A life-size robot torso stands on a two-part column. This is the lower part, from the floor to the joint.

- It ends 790 mm above the floor, where the upper part, 60 wide and 20 mm deep, stands on it.
- M5 fixings, measured from the floor and the column's centre line:
  - front and rear, 20 mm to each side: at 38 and 772 mm
  - rear only, 20 mm to each side: at 295 and 331 mm
  - rear only, on the centre line: at 91, 217, 613 and 707 mm
  - middle of each narrow side: at 48 mm
- It carries 12 kg from above and a fore-and-aft moment of 20 Nm, and its top may bow by 8 mm at most.
- Technicians must be able to shift the fixings up and down.
- Dry indoor use; two a year.

Eighteen fixings that must stay adjustable call for slots, not drilled holes. I take standard slotted profile in aluminium 6063-T6, 60 × 20 mm, and saw it to 790 mm. Its three slots on each broad face lie 20 mm apart, so they meet the fixings on the centre line and those 20 mm beside it. One more slot runs down each narrow side. The 6 mm mouths take M5 slot nuts, and the piece needs no machining beyond two square cuts.

The section bends about its thin way. Its second moment is about 19,200 mm⁴, so 20 Nm gives 20,000 × 10 / 19,200 = 10 MPa. The top bows by 20,000 × 790² / (2 × 69,000 × 19,200) = 4.7 mm, within the 8 allowed. Stiffness governs here, not strength.

CAD program (CadQuery, mm):

```python
"""Lower column."""

import cadquery as cq

COLUMN_T = 20
SPLICE_Z = 790
SLOT_20 = dict(mouth=6, lip=1.8, room=11, deep=6, core=4.2)


def both(points):
    """An outline from its right half, which runs from top to bottom."""
    return [*points, *((-x, z) for x, z in reversed(points) if x)]


def profile(cells, size, slot, length):
    """Slotted profile of `cells` squares side by side along x."""
    half, mouth, room = size / 2, slot["mouth"] / 2, slot["room"] / 2
    lip, deep = slot["lip"], slot["deep"]
    outline = both([(mouth, half + 1), (mouth, half - lip), (room, half - lip), (room, half - lip - 1.6), (mouth - 0.2, half - deep)])
    groove = cq.Workplane("XY").polyline(outline).close().extrude(length)
    cavity = (
        cq.Workplane("XY")
        .polyline(both([(2.7, half - 1.8), (2.7, 6), (5.8, 2.8), (5.8, -2.8), (2.7, -6), (2.7, 1.8 - half)]))
        .close()
        .extrude(length)
    )
    centres = [(k - (cells - 1) / 2) * size for k in range(cells)]

    body = (
        cq.Workplane("XY")
        .box(cells * size, size, length, centered=(True, True, False))
        .edges("|Z")
        .fillet(1.5)
    )
    for x, turn in [*((x, turn) for x in centres for turn in (0, 180)), (centres[0], 90), (centres[-1], 270)]:
        body = body.cut(groove.rotate((0, 0, 0), (0, 0, 1), turn).translate((x, 0, 0)))
    body = body.cut(
        cq.Workplane("XY")
        .pushPoints([(x, 0) for x in centres])
        .circle(slot["core"] / 2)
        .extrude(length)
    )
    for x in centres[1:]:
        body = body.cut(cavity.translate((x - half, 0, 0)))
    return body


result = profile(3, COLUMN_T, SLOT_20, SPLICE_Z)
```
